Design the link between shoulder and elbow of a welding robot, which stands on one side of both joints and should be light; the axes are parallel and 570 mm apart. The shoulder reducer's output is 140 mm across, with nine M8 holes at 60 mm radius, three at 43 and an 8 mm dowel, and its 160 mm body ends 6 mm short of that face; the elbow's output lies 12 mm further inboard, 94 mm across, with six M8 at 40 mm, three at 26 and a dowel, and the peaks are 1,300 and 580 N m at 22 kN a screw. The link also guides a 34 mm harness hose up its outer side under a screwed cover, holds a clamp for a second hose, meets the turret's stop buffers at 119 mm radius, and carries two 25 mm buffers with M6 studs for the elbow's stop. It also takes an M6 grease drain screw at each reducer, two clamps for the harness hose, each on two M6 screws through the link, and the 4 mm pins of the gauges that set both joints' zero. 1,000 are made a year.

Light, stiff and open on one side suggests an aluminium casting. A356 is sand cast without cores, since every hollow opens inward or outward and draws with at least 1.2° of draft.

The shank is 104 mm wide and 80 mm deep. Two outer flanks form a channel 78 mm wide for the hose; an 11 mm web closes it, and zigzag ribs stiffen the inner side.

Each output sits in a pilot 4 mm deep, and the screws clamp 41 mm of metal. Friction carries the torque: 0.12 × 22,000 × (9 × 0.060 + 3 × 0.043) = 1,770 N m at the shoulder, and 840 N m at the elbow. The dowels sit in radial slots and only set the angle. A 168 mm recess clears the shoulder reducer's body.

One cast lug meets the turret's buffers. Another, inside the head, is tapped right through for the elbow's two. Cover and clamp screw into the flanks' milled faces.

CAD program (build123d, mm):

```python
"""Lower arm, upright: x forward, y to the robot's left, z up.

The origin lies on the shoulder axis, 102 mm inboard of the shoulder reducer's output face.
"""

import math
from collections import namedtuple
from functools import cache
from build123d import *

FLAT, SIDE, FRONT = Plane.XY, Plane.XZ, Plane.YZ  # levels run upward, to the robot's right, and forward
PITCH = {3: 0.5, 4: 0.7, 5: 0.8, 6: 1, 8: 1.25, 10: 1.5}
CLEARANCE = {3: 3.4, 4: 4.5, 5: 5.5, 6: 6.6, 8: 9, 16: 18}
CAP_HEAD = {3: (5.5, 2.5), 4: (7, 3), 5: (8.5, 4), 6: (10, 5), 8: (13, 6), 16: (24, 14)}  # ISO 4762: head, key
BONDED_SEAL, HARD_WASHER = (6.7, 11, 1), (8.4, 16, 1.6)  # under the drain screws and the reducers' output screws
DRAFT, STOCK, LEAD_IN, SLIP = 1.2, 3, 0.5, 0.02  # casting draft, machining stock, chamfer of a seat, play of a pilot
POINT = 0.3
Screws = namedtuple("Screws", "plane level way spots m length grip sunk washer", defaults=[False, 0])  # level: the joint face; way: toward the heads
Bore = namedtuple("Bore", "plane mouth steps lead_in", defaults=[LEAD_IN])  # steps: (diameter, floor), from the mouth inward
Dowel = namedtuple("Dowel", "plane level spot d length")
Motor = namedtuple("Motor", "name side plate pilot pilot_h circle m shaft shaft_l key stator brake encoder grams seal", defaults=[()])  # seal: outside, width
Cycloid = namedtuple("Cycloid", "name flange flange_t body back front out_d out_z circle m group out_m dowel module sun planet pins wall pad motor grams")
Buffer = namedtuple("Buffer", "d height m stud")


def polar(radius, angle, u=0, v=0):
    return u + radius * math.cos(math.radians(angle)), v + radius * math.sin(math.radians(angle))


def grid(us, vs):
    return [(u, v) for k, u in enumerate(us) for v in (vs[::-1] if k % 2 else vs)]


def oblong(u0, u1, v0, v1, r):
    return [(u0 + r, v0 + r, r), (u1 - r, v0 + r, r), (u1 - r, v1 - r, r), (u0 + r, v1 - r, r)]


def inset(circles, wall):
    return [(u, v, r - wall) for u, v, r in circles]


def moved(plane, u, v, level=0):
    return Plane(plane.from_local_coords((u, v, level)), plane.x_dir, plane.z_dir)


def radial(plane, angle, level=0):
    """A plane on another's axis that looks outward at that angle; its x runs along the axis."""
    return Plane(plane.from_local_coords((0, 0, level)), plane.z_dir, plane.from_local_coords(polar(1, angle)) - plane.origin)


SHOULDER_X = 150
SHOULDER_Z = 450
ARM_L = 570
ROLL_Z = 200
FOREARM_L = 640
TWIST_Z = 30
RANGE = {"turn": (-170, 170), "shoulder": (-90, 155), "elbow": (-135, 85), "roll": (-150, 150), "bend": (-90, 135), "twist": (-200, 200)}
MAIN_MOTOR = Motor("AC servomotor 200 V 900 W, 5.7 N m, with 24 V brake 8 N m, absolute encoder and oil seal", 110, 12, 95, 5, 130, 8, 19, 32, 6, 112, 45, 27, 7500, (35, 7))
ELBOW_MOTOR = Motor("AC servomotor 200 V 450 W, 2.8 N m, with 24 V brake 3.2 N m, absolute encoder and oil seal", 80, 8, 70, 3, 90, 6, 14, 26, 5, 85, 33, 24, 3900, (24, 7))
MAIN = Cycloid("cycloidal reducer 121 to 1, 600 N m, with main bearings and seal", 190, 18, 160, 14, 42, 140, 48, 175, 8,
               ((60, -16), (60, 0), (60, 16), (43, 0)), 8, (61, 27), 1, 18, 54, 40, 30, 152, MAIN_MOTOR, 9000)
SMALL = Cycloid("cycloidal reducer 105 to 1, 245 N m, with main bearings and seal", 133, 14, 112, 10, 34, 94, 40, 123, 5,
                ((40, -17), (40, 17), (26, 0)), 8, (40, 0), 0.7, 20, 52, 40, 24, 108, ELBOW_MOTOR, 3800)
SHOULDER_SEAT = moved(SIDE, SHOULDER_X, SHOULDER_Z, 54)
HUB_SEAT, ELBOW_SEAT = SIDE.offset(-SHOULDER_SEAT.origin.Y), SIDE.offset(50)
HEAD_SEAT = moved(ELBOW_SEAT, 0, ARM_L)


def output_screws(unit, seat, length, grip):
    return Screws(seat, unit.out_z, 1, [polar(r, 60 + 120 * k + a) for k in range(3) for r, a in unit.group], unit.out_m, length, grip, washer=HARD_WASHER[2])


def output_dowel(unit, seat):
    radius, angle = unit.dowel
    return Dowel(seat, unit.out_z, polar(radius, 60 + angle), 8, 20)


def drain_plug(screws, spot=(0, 0)):
    return Screws(screws.plane, screws.level + screws.grip, 1, [spot], 6, 8, 0, washer=BONDED_SEAL[2])


TURN_STOP_Z = 160
RIM_CIRCLE = 298
HUB_R, HEAD_R, ARM_HALF, ARM_FLANK = 100, 60, 52, 14
HUB_IN, HEAD_IN, ARM_IN, ARM_PARTING, HEAD_OUT, HUB_OUT, ARM_OUT = 83, 86, 113, 134, 138, 145, 193
ARM_WEB = (130, 141)
CHANNEL_Z = (155, 457)
ARM_OUTLINE = [(0, 0, HUB_R), (ARM_HALF + 160, 175, -160), (ARM_HALF + 100, 505, -100), (0, ARM_L, HEAD_R), (-ARM_HALF - 100, 505, -100), (-ARM_HALF - 160, 175, -160)]
FLANK_RUN, HEAD_RAMP = (40, 583), (445, 525)
RIB_Z, RIB_PITCH, RIB_HALF = 150, 46, 28  # the ribs of the inner side
SADDLE_Z, SADDLE_HOLES = (RIB_Z + RIB_PITCH, RIB_Z + 4 * RIB_PITCH), (-14, 14)  # the clamps of the harness hose
SADDLE_SCREWS = Screws(SIDE, ARM_WEB[1], -1, grid(SADDLE_HOLES, SADDLE_Z), 6, 20, ARM_WEB[1] - ARM_WEB[0])
NOTCH_Z, NOTCH = (190, 430), (11, 24)
ARM_LUG = (2.5, 22.5, 137)  # from and to in degrees ahead of the arm, radius
ELBOW_BUFFER, HEAD_LUG_HALF, HEAD_LUG_R, HEAD_LUG_IN, HEAD_LUG_ANGLE = Buffer(25, 15, 6, 10), 12, (68, 94), 55, -sum(RANGE["elbow"]) / 2
HEAD_LUG = Plane((0, 0, ARM_L), SIDE.from_local_coords(polar(1, HEAD_LUG_ANGLE - 90)), SIDE.z_dir)
HEAD_BUFFERS = [Screws(radial(HEAD_LUG, 90, HEAD_LUG_IN + 13), way * HEAD_LUG_HALF, way, [(0, 80.5)], ELBOW_BUFFER.m, ELBOW_BUFFER.stud, 0) for way in (1, -1)]
FLANK_RELIEF = oblong(-ARM_HALF - 20, 11 - ARM_HALF, 464, 510, 6)  # clears the elbow's rear cover while the buffer gives
HUB_SCREWS, HEAD_SCREWS = output_screws(MAIN, HUB_SEAT, 55, 41), output_screws(SMALL, HEAD_SEAT, 55, 41)
HUB_DOWEL, HEAD_DOWEL = output_dowel(MAIN, HUB_SEAT), output_dowel(SMALL, HEAD_SEAT)
HUB_DRAIN, HEAD_DRAIN = drain_plug(HUB_SCREWS, polar(45, 240)), drain_plug(HEAD_SCREWS)
HUB_RELIEF = (MAIN.body + 8, MAIN.front + 2)
HUB_PILOT, HEAD_PILOT = Bore(HUB_SEAT, HUB_RELIEF[1], [(MAIN.out_d, MAIN.out_z)]), Bore(HEAD_SEAT, HEAD_IN + HEAD_SEAT.origin.Y, [(SMALL.out_d, SMALL.out_z)])
ARM_HUBS = {"shoulder": (HUB_PILOT, HUB_SCREWS, HUB_DOWEL, HUB_DRAIN), "elbow": (HEAD_PILOT, HEAD_SCREWS, HEAD_DOWEL, HEAD_DRAIN)}
ARM_COVER_T = 2.28
CLAMP_Z = 285
ARM_COVER_Z = (CHANNEL_Z[0], SADDLE_Z[1] + 30)  # above the cover's end the hose bows out of the channel and swings with the elbow
ARM_COVER_SCREWS = Screws(SIDE, ARM_OUT, 1, grid((-45, 45), (ARM_COVER_Z[0] + 16, ARM_COVER_Z[1] - 16)), 5, 10, ARM_COVER_T)
CLAMP_SCREWS = Screws(SIDE, ARM_OUT, 1, grid((-45, 45), (CLAMP_Z,)), 5, 20, ARM_COVER_T + 9)
ELBOW_FRONT = 70
HUMP_R = 80
BARREL_R = 68
RING_D = 128
TUBE_X = 93
TIP_R = 38
BEND_AXIS = moved(SIDE, FOREARM_L, 0)
BEND_BOSS = 34
TWIST_AXIS = moved(FRONT, 0, TWIST_Z)
NOSE_D = 80
NOSE_JOINT = 156
ZERO_PIN, ZERO_DEPTH = 4, 5
ZERO_HOLES = {"Base": [moved(FLAT, -RIM_CIRCLE / 2, 0, TURN_STOP_Z)],
              "Lower arm": [radial(SIDE, -55, 92).offset(HUB_R - 1.2), radial(HEAD_SEAT, 180, 50).offset(HEAD_R - 0.5)],
              "Elbow housing": [radial(ELBOW_SEAT, 180, -12).offset(BARREL_R), moved(FLAT, ELBOW_FRONT - 10, 0, ROLL_Z + HUMP_R + 6)],
              "Roll flange": [radial(FRONT, 90, TUBE_X - 5).offset(RING_D / 2)], "Fork": [radial(BEND_AXIS, 90, BEND_BOSS + 4).offset(TIP_R - 1)],
              "Wrist body": [moved(FLAT, -19, y, 40) for y in (-26.5, 33)], "Nose housing": [radial(TWIST_AXIS, 90, NOSE_JOINT + 4).offset(NOSE_D / 2)]}


def tangents(circles):
    """The straight lines between the circles of an outline."""
    lines = []
    for (u0, v0, r0), (u1, v1, r1) in zip(circles, [*circles[1:], circles[0]]):
        out = math.degrees(math.atan2(v1 - v0, u1 - u0) - math.acos((r0 - r1) / math.hypot(u1 - u0, v1 - v0)))
        lines.append((polar(r0, out, u0, v0), polar(r1, out, u1, v1)))
    return lines


def outline(circles, plane=FLAT):
    with BuildSketch(plane) as sketch:
        if len(circles) == 1:
            with Locations(circles[0][:2]):
                Circle(circles[0][2])
        else:
            lines = tangents(circles)
            with BuildLine():
                for (start, end), (after, _) in zip(lines, [*lines[1:], lines[0]]):
                    Line(start, end)
                    if math.dist(end, after) > 1e-6:
                        TangentArc(end, after, tangent=Vector(end) - Vector(start))
            make_face()
    return sketch.sketch


def prism(circles, plane, start, end, mode=Mode.ADD):
    extrude(outline(circles, plane.offset(start)), end - start, dir=plane.z_dir, mode=mode)


def pad(circles, plane, start, end, edge=0, mode=Mode.ADD, draft=DRAFT):
    """A cast pad or pocket: it narrows from start to end, where its edge is rounded."""
    with BuildPart() as lump:
        face = outline(circles).face()
        extrude(face if face.normal_at().Z > 0 else -face, abs(end - start), taper=draft)
        if edge:
            fillet(lump.faces().sort_by(Axis.Z)[-1].edges(), edge)
        if end < start:
            mirror(about=FLAT, mode=Mode.REPLACE)
    add(plane.offset(start).location * lump.part, mode=mode)


def rods(diameter, plane, start, end, spots=((0, 0),), mode=Mode.ADD):
    with BuildSketch(plane.offset(start)) as sketch:
        with Locations(*spots):
            Circle(diameter / 2)
    extrude(sketch.sketch, end - start, dir=plane.z_dir, mode=mode)


def holes(diameter, plane, start, end, spots=((0, 0),)):
    rods(diameter, plane, start, end, spots, Mode.SUBTRACT)


def spun(points, plane=FLAT, mode=Mode.ADD, spots=((0, 0),), blends=()):
    """Revolves the section (diameter, level) about the plane's normal at each spot; blends: (corner, radius)."""
    with BuildPart() as lump:
        with BuildSketch(Plane.XZ) as section:
            Polygon(*[(d / 2, z) for d, z in points], align=None)
            for corner, radius in blends:
                fillet(section.vertices().sort_by_distance((points[corner][0] / 2, points[corner][1], 0))[0], radius)
        revolve(axis=Axis.Z)
    add([moved(plane, *spot).location * lump.part for spot in spots], mode=mode)


def lead_ins(bore):
    """The chamfer at the mouth, and at each step whose shoulder is wide enough for one."""
    sizes = [d for d, _ in bore.steps]
    return [bore.lead_in * (outer - d > 10) for outer, d in zip([math.inf, *sizes], sizes)]


def bored(bore):
    way, level, points = math.copysign(1, bore.steps[0][1] - bore.mouth), bore.mouth, [(0, bore.mouth)]
    for (d, floor), lead_in in zip(bore.steps, lead_ins(bore)):
        points += [(d + 2 * lead_in, level)] * bool(lead_in) + [(d, level + way * lead_in), (d, floor)]
        level = floor
    spun(points + [(0, level)], bore.plane, Mode.SUBTRACT)


def tap_drill(m):
    return math.ceil(10 * (m - PITCH[m])) / 10


def thread_depths(screws):
    """How deep a blind hole is tapped and drilled."""
    thread = math.ceil(screws.length - screws.grip + 1.5 * PITCH[screws.m])
    return thread, thread + math.ceil(2 * PITCH[screws.m])


def tapped(screws, through=0):
    core, (thread, drilled) = tap_drill(screws.m), thread_depths(screws)
    section = [(screws.m, through), (0, through)] if through else [(screws.m, thread), (core, thread), (core, drilled), (0, drilled + POINT * core)]
    spun([(d, screws.level - screws.way * z) for d, z in [(0, 0), (screws.m, 0), *section]], screws.plane, Mode.SUBTRACT, screws.spots)


def spot_diameter(screws):
    return math.ceil(CAP_HEAD[screws.m][0] + 1 + 2 * screws.washer)


def cleared(screws, spot_face=0):
    """Clearance holes, with countersinks or with spot faces of that height."""
    head = screws.level + screws.way * screws.grip
    holes(CLEARANCE[screws.m], screws.plane, screws.level, head, screws.spots)
    if spot_face:
        holes(spot_diameter(screws), screws.plane, head, head + screws.way * spot_face, screws.spots)
    if screws.sunk:
        spun([(0, head), (2.24 * screws.m, head), (0, head - screws.way * 1.12 * screws.m)], screws.plane, Mode.SUBTRACT, screws.spots)


def dowel_slot_outline(dowel):
    """The pilot centres the mating piece, so its dowel sits in a radial slot that only clocks it."""
    radius = math.hypot(*dowel.spot)
    return [(*[c * (radius + way * 0.3) / radius for c in dowel.spot], dowel.d / 2 + SLIP) for way in (-1, 1)]


def dowel_slot(dowel, way):
    prism(dowel_slot_outline(dowel), dowel.plane, dowel.level, dowel.level + way * (dowel.length / 2 + 0.5), Mode.SUBTRACT)


def faced(plane, level, way=1):
    split(bisect_by=plane.offset(level), keep=Keep.BOTTOM if way > 0 else Keep.TOP)


def zero_holes(piece):
    for plane in ZERO_HOLES[piece]:
        spun([(0, 1), (ZERO_PIN, 1), (ZERO_PIN, -ZERO_DEPTH), (0, -ZERO_DEPTH - POINT * ZERO_PIN)], plane, Mode.SUBTRACT)


def drain(screws, plug, spot_face):
    """The grease drain amid a reducer's output screws."""
    holes(spot_diameter(screws), plug.plane, plug.level, plug.level + spot_face, plug.spots)
    holes(tap_drill(plug.m), plug.plane, screws.level, plug.level, plug.spots)
    tapped(plug, thread_depths(plug)[0])


@cache
def lower_arm_casting():
    with BuildPart() as arm:
        # Outer side: two flanks that rise from the hubs and form the channel for the harness
        pad(ARM_OUTLINE, SIDE, ARM_PARTING, ARM_OUT + STOCK)
        prism([(-ARM_PARTING, FLANK_RUN[0], 0), (-ARM_PARTING, FLANK_RUN[1], 0), (-ARM_OUT - STOCK - 1, CHANNEL_Z[1] - 7, 0), (-ARM_OUT - STOCK - 1, CHANNEL_Z[0] + 7, 0)], FRONT, -HUB_R - 1, HUB_R + 1, Mode.INTERSECT)
        fillet(arm.edges(Select.NEW), 2.5)
        pad(inset(ARM_OUTLINE, ARM_FLANK - 1), SIDE, ARM_OUT + STOCK, ARM_WEB[1], 5, Mode.SUBTRACT)
        fillet(arm.edges(Select.NEW), 2.5)
        pad([(0, 0, HUB_R - 2)], SIDE, ARM_PARTING, HUB_OUT, 8, draft=45)
        pad([(0, ARM_L, HEAD_R - 3)], SIDE, ARM_PARTING, HEAD_OUT, 3, draft=45)
        # Inner side: both hubs, and the ribbed shank between them
        with BuildPart() as inner:
            pad(ARM_OUTLINE, SIDE, ARM_PARTING, HEAD_IN, 3)
            prism([(-ARM_IN, -HUB_R - 1, 0), (0, -HUB_R - 1, 0), (0, HEAD_RAMP[1] - 10, 0), (1 - HEAD_IN, HEAD_RAMP[1] - 10, 0), (60 - ARM_IN, HEAD_RAMP[0], 60)], FRONT, -HUB_R - 1, HUB_R + 1, Mode.SUBTRACT)
        pad([(0, 0, HUB_R - (ARM_PARTING - ARM_IN) * math.tan(math.radians(DRAFT)) - 0.3)], SIDE, ARM_IN, HUB_IN, 2)
        first, last, reach = ARM_LUG
        pad([(*polar(r, 90 - a - way * math.degrees(3 / r)), 3) for r, a, way in [(90, first, 1), (90, last, -1), (reach - 3, last, -1), (reach - 3, first, 1)]], SIDE, ARM_IN, HUB_IN + 2, 2)
        fillet(arm.edges(Select.NEW), 3)
        pad(oblong(*HEAD_LUG_R, -HEAD_LUG_HALF - 0.7, HEAD_LUG_HALF + 0.7, 3), HEAD_LUG, ARM_IN, HEAD_LUG_IN, 1)
        pad(FLANK_RELIEF, SIDE, HEAD_IN - 1, ARM_PARTING - 0.5, 0, Mode.SUBTRACT)
        for k in range(5):
            way, z = (-1) ** k, RIB_Z + (k + 1) * RIB_PITCH
            pad([(way * RIB_HALF, z - 26, 7), (way * RIB_HALF, z + 26, 7), (-way * (RIB_HALF - 6), z, 7)][::way], SIDE, ARM_IN, ARM_WEB[0], 4, Mode.SUBTRACT, 3)
        for z in NOTCH_Z:
            pad(oblong(ARM_HALF - NOTCH[0], ARM_HALF + 20, z - NOTCH[1] / 2, z + NOTCH[1] / 2, 3), SIDE, ARM_IN - 1, ARM_PARTING - 0.5, 0, Mode.SUBTRACT)
        pad([(0, 0, HUB_RELIEF[0] / 2)], HUB_SEAT, HUB_IN + HUB_SEAT.origin.Y, HUB_RELIEF[1], 2, Mode.SUBTRACT, 2)
        for pilot in (HUB_PILOT, HEAD_PILOT):
            pad([(0, 0, pilot.steps[0][0] / 2 - STOCK)], pilot.plane, pilot.mouth, pilot.mouth + 1.5, 0, Mode.SUBTRACT, 10)
    return arm.part


with BuildPart() as arm:
    add(lower_arm_casting())
    faced(SIDE, ARM_OUT)
    for pilot, screws, dowel, plug in ARM_HUBS.values():
        bored(pilot)
        cleared(screws, 50)
        dowel_slot(dowel, 1)
        drain(screws, plug, 50)
    tapped(HEAD_BUFFERS[0]._replace(level=HEAD_LUG_HALF + 1), 2 * HEAD_LUG_HALF + 2)
    zero_holes("Lower arm")
    tapped(ARM_COVER_SCREWS)
    tapped(CLAMP_SCREWS)
    cleared(SADDLE_SCREWS)

result = arm.part
```
